Wanted: the finger of a robot's gripper, two per robot, 100 a year.

The origin is the inner link's pin, with x toward the fingertip and y away from the opposite finger. The outer link's pin is at (0, 14.5). Both pins are 4 mm and should sit tight in the finger, as the links turn on them. Each link is a pair of plates, 16 mm over their outer faces, with ends of 5.25 mm radius round the pin.

A rubber pad, 48 x 16 x 3 mm, is glued to the gripping face and ends at the tip, at x = 60. When the gripper is shut, the pads meet at y = -8.65 at the tip. The links' play lets the fingers spread slightly under load, yet the pads should then lie flat.

Grip force reaches 140 N, at worst right at the tip. The finger works outdoors and gets knocked about.

The gripping face lies at y = -5.65 at the tip, the pad's thickness short of the meeting line. It leans inward by 0.25 degrees, so the tips touch first. The links' holes are 4.03 mm, which gives 0.015 mm at each of the four link ends. With the shut links 14.1 mm apart, the finger can turn outward by 4 x 0.015 / 14.1, or 0.24 degrees, which brings the pads flat to within 0.01 degrees. A lean of 0.5 degrees would leave each pad 0.26 degrees short of lying flat, or 0.2 mm over its length.

At the knuckle the finger is 22 mm wide, with a 16.4 mm slot for the links. The cheeks left, 2.8 mm each, hold the pressed pins. With the gripper wide open, the links are only 11.4 mm apart, and 140 N at the tip loads the outer pin with 140 x 60 / 11.4 = 740 N and the inner one with about 830 N, or 37 MPa in the cheeks.

Beyond the knuckle it narrows to 16 mm, the pad's width, and tapers toward the tip, where the bending fades. Stress there stays below 10 MPa, so pockets 2 mm deep on both sides take out weight.

It is milled from a block of 7075, from both faces and the knuckle's end, with the holes bored to 3.98 mm, and anodised.

CAD program (FreeCAD, mm):

```python
"""Finger."""

import math
import FreeCAD as App
import Part
from FreeCAD import Vector

PRESS = 0.02
SLOT_HALF = 8.2
PIVOTS = (21, 35.5)
FINGER_L = 60
PAD_THICK = 3
PAD_IN = 8.65
TOE_IN = 0.25  # degrees; the pads meet at their tips first, and the pins' play takes up 0.24 of it
SIDES = (-1, 1)


def outline(*points):
    """A face through corners (x, y) or (x, y, radius)."""
    ends = []
    for before, here, after in zip(points[-1:] + points[:-1], points, points[1:] + points[:1]):
        corner = Vector(*here[:2])
        back = (Vector(*before[:2]) - corner).normalize()
        on = (Vector(*after[:2]) - corner).normalize()
        radius, half = here[2] if len(here) > 2 else 0, back.getAngle(on) / 2
        reach = radius / math.tan(half)
        middle = corner + (back + on).normalize() * (radius / math.sin(half) - radius)
        ends.append((corner + back * reach, middle, corner + on * reach, radius))
    edges = []
    for (start, middle, end, radius), following in zip(ends, ends[1:] + ends[:1]):
        if radius:
            edges.append(Part.Arc(start, middle, end).toShape())
        if (following[0] - end).Length > 1e-6:
            edges.append(Part.LineSegment(end, following[0]).toShape())
    return Part.Face(Part.Wire(edges))


def raised(face, start, end):
    """Extrudes a flat shape between two levels of a plane."""
    return face.translated(Vector(0, 0, min(start, end))).extrude(Vector(0, 0, abs(end - start)))


def make_finger():
    """From the inner link's pin; y points away from the other finger."""
    face, apart, knuckle = PAD_THICK - PAD_IN, PIVOTS[1] - PIVOTS[0], 20
    finger = raised(outline((-7, face + (FINGER_L + 7) * math.tan(math.radians(TOE_IN)), 5), (FINGER_L, face), (FINGER_L, 0, 2.5), (knuckle + 4, 13, 20), (8, apart + 7, 8), (-7, apart + 7, 6.5)), -11, 11)
    for s in SIDES:
        finger = finger.cut(raised(outline((knuckle, -10), (FINGER_L + 1, -10), (FINGER_L + 1, 25), (knuckle, 25)), 8 * s, 11 * s))
        finger = finger.cut(raised(outline((knuckle + 3, face + 2.3, 1.6), (FINGER_L, face + 2.3, 1.6), (knuckle + 3, 10.5, 1.6)), 6 * s, 8 * s))
    finger = finger.cut(Part.makeBox(16, 35, 2 * SLOT_HALF, Vector(-8, -10, -SLOT_HALF)))
    for y in (0, apart):
        finger = finger.cut(Part.makeCylinder((4 - PRESS) / 2, 22, Vector(0, y, -11)))
    return finger.removeSplitter()


result = make_finger()
Part.show(result)
```
